One bracket carries both worm drives of a pan-tilt head, inside a 127 mm bore (128 below z 36). Datum: pan axis, z from the hub's top; drives seat at x 28.

- Hub: M5 at x 43, y −7, 6, 19; 5 mm dowels at y −18.5, 31.
- Pan wheel: 63 across, z 8 to 20, its hub to 30.
- Pan worm at y −37, z 14: 19 mm bearing standing out 2; M3 at ±9.5.
- Belt motor, NEMA 17, at y −22, z 154, ±2 for tension.
- Tilt drive: M4 at y 37, z 121, 139; 5 mm dowels at (30, 117), (44, 143).
- Press ring, 46.05, at y 0, z 84.
- M3 pairs for arms and sensor: y ±5, z 35.5; y 30, 40, z 45.5; y ±3.5, z 119.
- Top plate at z 221: M3 at x 31.5, y ±18.

The tilt worm thrusts 467 N along z at x 0. No gear is set by hand. 60 a year.

All the drives seat on one plane, so the bracket is one upright plate with a foot, milled from 6061 bar. The plate is 7 thick, 98 wide and 221 high. Its outer corners stay 3 mm inside the bore. Round the pan worm's screws, where the bore is wider, an ear reaches 2 farther.

The tilt thrust acts 31.5 from the plate's middle: 467 × 31.5 = 14.7 N·m. At the pan worm's height the openings for worm and wheel leave only 44 of width, 359 mm³, which gives about 41 MPa. Strength is no problem; bending would spoil the mesh, so the top edge is tapped for the plate that steadies it.

The pan wheel's rim reaches 3.5 past the seating plane, so a window 39 wide lets it through. A 19.02 recess, 2 deep, takes the pan worm's bearing as a pilot.

Of each dowel pair, one has a reamed hole and the other a slot 5.02 × 6 that points at it. This fixes the position and forgives an error in the dowels' distance. The motor's holes are slots with 2 mm of travel each way.

The part in build123d (millimetres):

```python
"""Drive bracket. Here z counts from 114 below the hub's top; x and y count from the pan axis."""

import math
from functools import cache
from build123d import *

TILT_H = 198
MODULE = 1
TEETH = 60
WORM_D = 14
FACE_W = 12
WHEEL_HUB = 10
CENTRES = (MODULE * TEETH + WORM_D) / 2
HUB_TOP, PAN_WORM_H, PAN_MOTOR_Y = 114, 128, -22
BELT_PITCH, BELT_L, PULLEY_TEETH, BELT_TAKE_UP = 3, 330, 16, 2
SPINE_X, SPINE_W, SPINE_TOP, FOOT_X, FOOT_T = (28, 35), 98, 335, 50, 6.5  # the drives keep 3 clear of the 127 bore, and 2 where it is 128
BLOCK_W = 26
BLOCK_HALF = 28
PITCH = {3: 0.5, 4: 0.7, 5: 0.8, 6: 1.0, 8: 1.25, 10: 1.5, 12: 1.75, 20: 1.5, 32: 1.5}
CLEAR = {3: 3.4, 4: 4.5, 5: 5.5, 6: 6.6, 8: 9, 10: 11, 12: 13}
TAP_DEPTH = {3: 7.5, 4: 11, 5: 12, 6: 13, 8: 16, 10: 24, 12: 23}


def tan(angle):
    return math.tan(math.radians(angle))


def grid(xs, ys):
    return [(x, y) for x in xs for y in ys]


def both(value, middle=0):
    return (middle - value, middle + value)


def facing(origin, normal, x_dir=None):
    """A work plane; its x runs along X, or along Y if it faces sideways."""
    normal = Vector(normal).normalized()
    x_dir = Vector(x_dir or ((0, 1, 0) if abs(normal.X) > 0.9 else (1, 0, 0)))
    return Plane(origin, x_dir - normal * x_dir.dot(normal), normal)


def level(z, way=1):
    return facing((0, 0, z), (0, 0, way))


def outline(section):
    """A turned section as (radius, z). A corner is (diameter, z) or (diameter, z, chamfer)."""
    points = []
    for k, corner in enumerate(section):
        here, before, after = (Vector(c[0] / 2, c[1]) for c in (corner, section[k - 1], section[(k + 1) % len(section)]))
        cut = [here + (other - here).normalized() * corner[2] for other in (before, after)] if len(corner) > 2 else [here]
        points += [(p.X, p.Y) for p in cut]
    return points


def turned(section, mode=Mode.ADD):
    """Revolves a section about Z."""
    with BuildSketch(Plane.XZ) as half:
        Polygon(*outline(section), align=None)
    revolve(half.sketch, Axis.Z, mode=mode)


def block(xs, ys, zs, radius=0, bevel=0, mode=Mode.ADD, plane=Plane.XY):
    """A box between these limits, with its upright edges rounded or bevelled."""
    with BuildSketch(plane.offset(min(zs))) as plan:
        with Locations((sum(xs) / 2, sum(ys) / 2)):
            Rectangle(abs(xs[1] - xs[0]), abs(ys[1] - ys[0]))
        if radius:
            fillet(plan.vertices(), radius)
        if bevel:
            chamfer(plan.vertices(), bevel)
    extrude(plan.sketch, abs(zs[1] - zs[0]), mode=mode)


def studs(plane, points, d, height, mode=Mode.ADD):
    """Round bosses that stand on a plane."""
    with BuildSketch(plane) as plan:
        with Locations(*points):
            Circle(d / 2)
    extrude(plan.sketch, height, mode=mode)


def holes(plane, points, d, depth):
    """Flat-bottomed or through holes, down from a plane."""
    studs(plane, points, d, -depth, Mode.SUBTRACT)


def drilled(plane, points, section):
    """Holes of a turned section, down from a plane."""
    with BuildPart(mode=Mode.PRIVATE) as tool:
        turned(section)
    add([plane * Pos(*p) * tool.part for p in points], mode=Mode.SUBTRACT)


def core(m):
    """The tap drill of a metric thread."""
    return round(m - PITCH[m] + 0.001, 1)


def tapped(plane, points, m, depth=None):
    """Blind threads: drilled three pitches deeper than they are tapped."""
    d, depth = core(m), depth or TAP_DEPTH[m]
    floor = depth + 3 * PITCH[m]
    drilled(plane, points, [(0, 0), (m, 0), (m, -depth), (d, -depth), (d, -floor), (0, -floor - d / 2 / tan(59))])


def slot(plane, length, width, depth, mode=Mode.SUBTRACT):
    """A round-ended keyway along the plane's x."""
    with BuildSketch(plane) as plan:
        SlotOverall(length, width)
    extrude(plan.sketch, -depth, mode=mode)


def shifted(points, by):
    return [(x + by[0], y + by[1]) for x, y in points]


SEAL_BORE_TOP = 150
PAN_WHEEL_H = PAN_WORM_H - FACE_W / 2
SPINDLE_TOP = PAN_WHEEL_H + FACE_W + WHEEL_HUB
SPINE_BOLTS = grid([43], (-7, 6, 19))
SPINE_DOWELS = grid([43], (-18.5, 31))
DOWEL_D = 5
WORM_PILOT = (19.02, 2)  # the seat for what stands out: diameter, depth
BLOCK_BOLTS, STEPPER_BOLTS = grid(both(9.5), both(9.5)), grid(both(15.5), both(15.5))  # NEMA 17
WORM_PASSAGE = 17
STEPPER_PILOT = 22
INSIDE_R = 3.5
BELL_FLOOR = 3.7
BELL_BOLTS = grid([0], (9, 27))
BELL_COUNTERBORES = (6.5, 6)
BELL_DOWELS = [(-7, 5), (7, 31)]
BELT_SPAN = (BELT_L - PULLEY_TEETH * BELT_PITCH) / 2
PAN_MOTOR_H = PAN_WORM_H + math.sqrt(BELT_SPAN ** 2 - (CENTRES + PAN_MOTOR_Y) ** 2)
SPINE_FACE = facing((SPINE_X[1], 0, 0), (1, 0, 0))  # its x is y, its y is z
PAN_WORM_AT, PAN_MOTOR_AT, BELL_AT = (-CENTRES, PAN_WORM_H), (PAN_MOTOR_Y, PAN_MOTOR_H), (CENTRES, TILT_H + BLOCK_HALF)
ENCODER_RING_D, READ_HEAD, READ_HEAD_BOLTS = 58, (12, 10), grid(both(3.5), [0])
READ_HEAD_R = ENCODER_RING_D / 2 + 1 + READ_HEAD[1] / 2
TILT_READ_HEAD, ENCODER_ARM_H = (0, TILT_H + READ_HEAD_R), PAN_WORM_H + SPINE_X[0]
ARM_H, ARM_T, ARM_BOLTS, PLATE_BOLTS = SPINDLE_TOP + 2, 7, grid(both(5), [0]), grid([sum(SPINE_X) / 2], both(18))
ARM_AT, FOOT_Y, WHEEL_WINDOW = (0, ARM_H + ARM_T / 2), (-24, 36), ((-16, 23), (HUB_TOP + FOOT_T, SPINDLE_TOP + 1))
ARM_SCREWS = shifted(ARM_BOLTS, ARM_AT) + shifted(ARM_BOLTS, (READ_HEAD_R, ENCODER_ARM_H + ARM_T / 2))
SPINE_EAR = [(-SPINE_W / 2, SEAL_BORE_TOP), (-51, PAN_WORM_H + BLOCK_W / 2), (-51, HUB_TOP), (-SPINE_W / 2, HUB_TOP)]  # round the pan worm's screws
SHAFT_OPENING = 46
BRACKET_HOLES = shifted(BLOCK_BOLTS, PAN_WORM_AT) + ARM_SCREWS + shifted(READ_HEAD_BOLTS, TILT_READ_HEAD)
MOTOR_SLOTS = [(PAN_MOTOR_AT, STEPPER_PILOT + 0.2)] + [(p, CLEAR[3]) for p in shifted(STEPPER_BOLTS, PAN_MOTOR_AT)]  # the belt is tensioned in these
DOWEL_SLOT_W, DOWEL_SLOT_L = DOWEL_D + 0.02, 6  # it points at the reamed hole, and takes up the error in the dowels' distance


def dowel_seats(plane, dowels):
    """The work planes of a dowel pair's hole and slot; their x runs from the one to the other."""
    hole, far = (plane.from_local_coords(p) for p in dowels)
    return [facing(origin, plane.z_dir, far - hole) for origin in (hole, far)]


BELL_DOWEL_SEATS, FOOT_DOWEL_SEATS = dowel_seats(SPINE_FACE, shifted(BELL_DOWELS, BELL_AT)), dowel_seats(level(HUB_TOP + FOOT_T), SPINE_DOWELS)


@cache
def make_drive_bracket():
    t = SPINE_X[1] - SPINE_X[0]
    with BuildPart() as part:
        block(both(SPINE_W / 2), (HUB_TOP, SPINE_TOP), (-t, 0), plane=SPINE_FACE)
        with BuildSketch(SPINE_FACE):
            Polygon(*SPINE_EAR, align=None)
        extrude(amount=-t)
        block(FOOT_Y, (HUB_TOP, HUB_TOP + FOOT_T), (0, FOOT_X - SPINE_X[1]), plane=SPINE_FACE)
        block(*WHEEL_WINDOW, (-t, 0), INSIDE_R, mode=Mode.SUBTRACT, plane=SPINE_FACE)
        holes(SPINE_FACE, [(0, TILT_H)], SHAFT_OPENING, t)
        holes(SPINE_FACE, [PAN_WORM_AT], WORM_PASSAGE, t)
        studs(SPINE_FACE.offset(-t), [PAN_WORM_AT], *WORM_PILOT, Mode.SUBTRACT)
        for place, width in MOTOR_SLOTS:
            slot(facing((SPINE_X[1], *place), (1, 0, 0), (0, 0, 1)), width + 2 * BELT_TAKE_UP, width, t)
        holes(SPINE_FACE, shifted(BLOCK_BOLTS, PAN_WORM_AT), BELL_COUNTERBORES[1], t - BELL_FLOOR)
        holes(SPINE_FACE, BRACKET_HOLES, CLEAR[3], t)
        holes(SPINE_FACE, shifted(BELL_BOLTS, BELL_AT), CLEAR[4], t)
        holes(level(HUB_TOP + FOOT_T), SPINE_BOLTS, CLEAR[5], FOOT_T)
        for (hole_seat, slot_seat), depth in ((BELL_DOWEL_SEATS, t), (FOOT_DOWEL_SEATS, FOOT_T)):
            holes(hole_seat, [(0, 0)], DOWEL_D, depth)
            slot(slot_seat, DOWEL_SLOT_L, DOWEL_SLOT_W, depth)
        tapped(level(SPINE_TOP), PLATE_BOLTS, 3)
    return part.part


result = make_drive_bracket()
```
